- Identifies each network card by a barcode and serial number, read by a hand scanner in the factory and at repair.
- Place: a clear strip on the card's upper face along its rear edge, 40 mm long and 5 mm deep, on green solder resist.
- Applied last, after soldering and test.
- Stays readable and stuck for five years in moving air, with the board at up to 80 °C.
- Handled by fingers when the card is pulled.
- One a card, 200,000 a year.

Paper would scuff under fingers and age at 80 °C, so the label is white polyester film with its own adhesive. White gives the scanner contrast that the green board lacks.

It measures 30 x 4.6 mm, which leaves 0.4 mm of the strip's depth for placing it by hand. At 0.1 mm thick it lies flat and offers little edge to the air. The corners have a 0.5 mm radius, because square ones lift first when rubbed. A steel-rule die cuts the outline from roll stock.

The part in OpenSCAD (millimetres):

```openscad
// Label.

$fn = 96;

label = [30, 4.6, 0.1];
label_r = 0.5;

module label() {
    linear_extrude(label[2])
        offset(r = label_r)
            square([label[0] - 2 * label_r, label[1] - 2 * label_r], center = true);
}

label();
```
